An X-ray source is clamped by its round neck and could twist in its clamp. Something between its side and the holder's plate should steady it and keep metal off metal. Measured on the plate from the tilt axis:
- gap between plate and source: 3 mm
- the source's side is flat for 20 either way of the axis and rounds off beyond; its underside lies 43 below
- the neck's axis is upright and lies 20 to one side of the tilt axis (+x in the program); the source's end on that side is round about it
- the plate ends in a 27 mm radius round the axis at the top
- the source is slid in from above by hand, often

Wiped with disinfectant. 60 a year.

Rubber grips the source without marking it, so the pad is a plain piece of 2.5 mm rubber sheet that all but fills the gap. Cut by laser it needs no tool, which suits 60 a year.

It is thinner than the gap so that the source slides past. Such sheet can run about 0.3 over and the glue adds 0.1, so with 3 mm sheet up to 3.4 would have to go into 3, and the source would jam or drag the pad off. With the same allowances, 2.5 mm comes to 2.9 at most. At the least it comes to 2.3, and the source can then turn by 1 degree before it meets the pad, so it is turned onto the pad before it is clamped.

It is 44 wide and 62 high, so it covers the full width of the source's flat. That width resists twisting one way only: when the source turns towards the plate, the flat's far edge presses on the pad 40 from the neck's axis. Turned the other way, the flat swings off the pad, and the clamp alone must hold it. The lower edge stays 1 mm above the source's underside, clear of whatever the source stands on.

The upper corners have a 12 radius. With square ones the pad would stick out past the plate's round end; rounded, its farthest point is 26.4 from the axis, inside the plate's 27. The lower corners have 3. There are no holes, as the pad is glued on.

CAD program (CadQuery, mm):

```python
"""Source pad. The tilt axis is x = y = 0, y is up, and the plate's face lies at z = -42."""

import cadquery as cq

HOLDER_Z = (-32, -42)
SEAT_Y = (-55, -43)

result = (
    cq.Workplane("XY", origin=(0, 0, HOLDER_Z[1]))
    .polyline([(-20, SEAT_Y[1] + 1), (24, SEAT_Y[1] + 1), (24, 20), (-20, 20)])
    .close()
    .extrude(-2.5)  # the gap is 3, less the sheet's tolerance and the glue
    .edges("|Z and <Y")
    .fillet(3)
    .edges("|Z and >Y")
    .fillet(12)
)
```
